Design the inner half of a two-piece track sprocket, the half that sits on the drive. Depths run inward along the axis from the track's outer edge.

- Track: 20 pitches of 7.8 mm a turn, pins on a 24.9 mm radius. Round bars of 1.7 mm radius about the pins are what you push. The links' window is open from 28.4 to 32.6 mm deep. Guide horns sweep everything outside a 17 mm radius between 4.5 and 24.5 mm.
- Outer half: its plug enters from outside, with lands of 14.2 mm (7 to 9.8 deep) and 13.6 mm (14.7 to 17.5). Four keys, 1.2 mm wide, 90° apart and each in line with a tooth, reach 9.8 deep. A skirt round the plug leaves a 9.7 mm radius.
- Drive: a 12 mm hexagon up to 19 mm deep, then a 6 mm pilot.

Both halves' teeth must be in phase. Pull is 10 N stalled, either way. Make 6,000 a year.

The teeth belong in the middle of the window, 30.5 mm deep, while the plug comes in at 7 mm. So the piece is a long sleeve with a coned dish at its inner end, which stays behind the horns' path. It is moulded in ABS and parted through the middle of the teeth; the core forms the hexagon.

The 20 teeth are 2 mm thick in a 4.2 mm window, and each side tapers 0.5 mm toward the tip to lead a shifted link in. The root circle is 23.1 mm in radius, just under the bars. If one tooth takes all 10 N, 1.8 mm above its 5 mm wide root, it sees about 2 MPa.

The socket is 0.04 mm tight on both of the plug's lands, and four slots wedge the keys without play. Like the keys, they are in line with teeth and five teeth apart, so every way of assembling is in phase. The hexagon socket is 12.1 mm across flats and 7.5 mm deep. A 1.5 mm floor separates it from the plug.

The model, in CadQuery:

```python
"""Inner sprocket. z = 0 on the track's outer edge and +Z points outward, so depths are negative."""

import math
import cadquery as cq

FINGERS = ((5.8, 9.6), (14.6, 20.4), (25, 28.4), (35.2, 39.6))
WINDOW_FROM, WINDOW_TO = FINGERS[2][1], 32.6
DRAFT = 1
WALL, LEAD, SLIP = 1.5, 0.3, 0.1  # wall, lead-in chamfer, play of a slip fit
PRESS = 0.04
GRIP_L, SEAT_STEP = 2.8, 0.3  # a spigot grips on two lands, of which the one at its tip is a step smaller
TEETH = 20
ROOT_R, TIP_R, TOOTH_ROOT_W, TOOTH_TIP_R, TOOTH_T = 23.1, 27.3, 5, 0.9, 2
TOOTH_TAPER_R, TOOTH_TAPER = 24, 0.5  # from that radius to its tip each side of a tooth falls in by so much
BAND_R = (20.7, 22.9)
BOSS_R = 11.2
BOSS_FACE = -5
RECESS_FLOOR, RECESS_FLOOR_T = -15.5, 2
PLUG_R, PLUG_TOP, PLUG_END = 7.1, BOSS_FACE - 2, RECESS_FLOOR - RECESS_FLOOR_T
KEYS, KEY_W = 4, 1.2  # wedged in their slots without play, and five teeth apart, so the two rings are in phase every way round
INNER_RING_FACE = -(WINDOW_FROM + WINDOW_TO - TOOTH_T) / 2
SLEEVE_R, SLEEVE_END = 8.5, -26.5
COUPLING_AF = 12
COUPLING_END = PLUG_END - WALL
PILOT_D = 6
NOSE_R = 0.4


def lean(height):
    """How far a drafted wall moves over that height."""
    return abs(height) * math.tan(math.radians(DRAFT))


def section(*corners):
    """Half section of a round piece from its corners (r, z)."""
    return cq.Workplane("XZ").polyline(corners).close()


def socket(r, top, end):
    """Corners of the socket for a plug of that radius, from its mouth down."""
    mouth, tip, relief, fall = r - PRESS / 2, r - SEAT_STEP - PRESS / 2, top - end - 2 * GRIP_L, lean(GRIP_L) / 2
    return [(mouth + LEAD, top), (mouth - lean(LEAD) / 2, top - LEAD), (mouth - fall, top - GRIP_L), (mouth - lean(relief), end + GRIP_L + LEAD), (tip, end + GRIP_L), (tip - fall, end)]


def around(piece, count):
    """That many copies of a piece, evenly spaced about the Z axis."""
    return cq.Workplane("XY").polarArray(0, 0, 360, count).eachpoint(lambda loc: piece.val().moved(loc))


def toothed_ring(face):
    """Twenty teeth with tapered sides, one of them on the X axis, under that height."""
    back = face - TOOTH_T
    tip_x = TIP_R - TOOTH_TIP_R + TOOTH_TIP_R * math.cos(math.radians(68))
    tip_y = TOOTH_TIP_R * math.sin(math.radians(68))
    tooth = (
        cq.Workplane("XY", origin=(0, 0, back))
        .moveTo(tip_x, -tip_y)
        .threePointArc((TIP_R, 0), (tip_x, tip_y))
        .lineTo(ROOT_R - 1, TOOTH_ROOT_W / 2 + 0.2)
        .lineTo(ROOT_R - 1, -TOOTH_ROOT_W / 2 - 0.2)
        .close()
        .extrude(TOOTH_T)
    )
    ring = (
        cq.Workplane("XY", origin=(0, 0, back))
        .circle(ROOT_R)
        .extrude(TOOTH_T)
        .union(around(tooth, TEETH))
        .edges("|Z")
        .filter(lambda e: abs(math.hypot(e.Center().x, e.Center().y) - ROOT_R) < 0.01)
        .fillet(1.2)
    )
    beyond = 2 * TIP_R - TOOTH_TAPER_R
    envelope = section(
        (BAND_R[0], face), (TOOTH_TAPER_R, face), (beyond, face - 2 * TOOTH_TAPER), (TOOTH_TAPER_R, back), (BAND_R[0], back)
    ).revolve(360, (0, 0, 0), (0, 1, 0))
    return ring.intersect(envelope)


def both_flanks(*flank):
    """The corners of a key's or a slot's section from those of one flank, bottom first."""
    return [*flank, *((-x, z) for x, z in flank[::-1])]


ring_back, rim, hole = INNER_RING_FACE - TOOTH_T, BAND_R[0] - 1, (PILOT_D + SLIP) / 2

# Sleeve with the socket for the outer sprocket's plug, and the dish
sprocket = (
    section(
        (hole, PLUG_END), *socket(PLUG_R, PLUG_TOP, PLUG_END)[::-1], (SLEEVE_R, PLUG_TOP), (SLEEVE_R + 0.6 * lean(SLEEVE_END - PLUG_TOP), SLEEVE_END + WALL),
        (BOSS_R, SLEEVE_END + WALL), (rim, INNER_RING_FACE), (BAND_R[1], INNER_RING_FACE), (BAND_R[1], ring_back), (rim, ring_back), (BOSS_R - 0.5, SLEEVE_END),
        (hole + NOSE_R, SLEEVE_END), (hole + NOSE_R, COUPLING_END), (hole, COUPLING_END + NOSE_R))
    .revolve(360, (0, 0, 0), (0, 1, 0))
    .edges(cq.selectors.BoxSelector(
        (-SLEEVE_R - 1, -SLEEVE_R - 1, SLEEVE_END + WALL - 0.1),
        (SLEEVE_R + 1, SLEEVE_R + 1, SLEEVE_END + WALL + 0.1),
        boundingbox=True))
    .fillet(1)
    .union(toothed_ring(INNER_RING_FACE))
)

# Slots for the keys
half, floor = (KEY_W - PRESS) / 2, PLUG_TOP - GRIP_L - 2 * SLIP
slot = (
    cq.Workplane("YZ", origin=(PLUG_R - SEAT_STEP, 0, 0))
    .polyline(both_flanks((half - lean(floor - PLUG_TOP), floor), (half - lean(LEAD), PLUG_TOP - LEAD), (half + LEAD, PLUG_TOP)))
    .close()
    .extrude(2 * WALL)
)
sprocket = sprocket.cut(around(slot, KEYS))

# Socket for the coupling's 12 mm hexagon
mouth_af = COUPLING_AF + SLIP + lean(SLEEVE_END - COUPLING_END)
hexagon = (
    cq.Workplane("XY", origin=(0, 0, SLEEVE_END))
    .polygon(6, mouth_af / math.cos(math.radians(30)))
    .extrude(COUPLING_END - SLEEVE_END, taper=DRAFT / 2)
)
sprocket = (
    sprocket.cut(hexagon)
    .edges("%LINE")
    .filter(lambda e: abs(e.Center().z - SLEEVE_END) < SLIP)
    .chamfer(LEAD)
)

result = sprocket
```
